Loose leads on an underwater vehicle can drift into its propellers, so 13 points on each vehicle, 260 a year, must hold a lead to a flat plastic deck. The lead is 4.5 or 6 mm in diameter and runs parallel to the deck with its axis 12.5 mm from the face; an M6 screw enters a threaded insert in the deck 12 mm to one side of that axis, under a washer 12 mm across. The piece lives in sea water, some of them under the belly where the ground is 36 mm from the deck, and it must come off without unplugging the lead.

The lead has to be freed sideways, not threaded, so the cleat is a bridge with its slot open toward the deck. The slot is 6.5 mm wide, which passes the 6 mm lead without pinching it, and ends 15.75 mm from the deck, just beyond the lead. The deck closes the open side.

The body is 20 mm high, which leaves 4.25 mm of material across the lead and stays well clear of the ground. One 6.6 mm hole runs through the full height, 12 mm from the slot's axis, with 5.45 mm between hole and slot.

Acetal takes up little water and doesn't corrode. The profile is routed from 12 mm sheet, wide enough for the washer, and the screw hole is drilled through its edge in a jig.

The part in CadQuery (millimetres):

```python
"""Cable cleat."""

import cadquery as cq

PLATE = 12
EDGE_R = 2
INNER_R = 4
CLEAR = {2: 2.4, 2.5: 2.9, 3: 3.4, 4: 4.5, 5: 5.5, 6: 6.6, 8: 9}
PROBE_D = 25
CLEAT_H, CLEAT_SLOT, CLEAT_EYE, CLEAT_SCREW, CLEAT_EDGES = 20, 6.5, PROBE_D / 2, 12, (-8, 21)


def cable_cleat():
    """Bridges a lead; the deck lies at y = 0."""
    near, far = CLEAT_EDGES
    blank = (
        cq.Workplane("XY")
        .box(far - near, CLEAT_H, PLATE, centered=(False, False, True))
        .translate((near, -CLEAT_H, 0))
        .edges("|Z and <X and <Y")
        .fillet(INNER_R)
        .edges("|Z and >X and <Y")
        .fillet(EDGE_R)
    )
    seat = (
        cq.Workplane("XY")
        .slot2D(2 * CLEAT_EYE + CLEAT_SLOT, CLEAT_SLOT, 90)
        .extrude(PLATE, both=True)
    )
    screw = (
        cq.Workplane("XZ", origin=(CLEAT_SCREW, 0, 0))
        .circle(CLEAR[6] / 2)
        .extrude(CLEAT_H)
    )
    return blank.cut(seat).cut(screw)


result = cable_cleat()
```
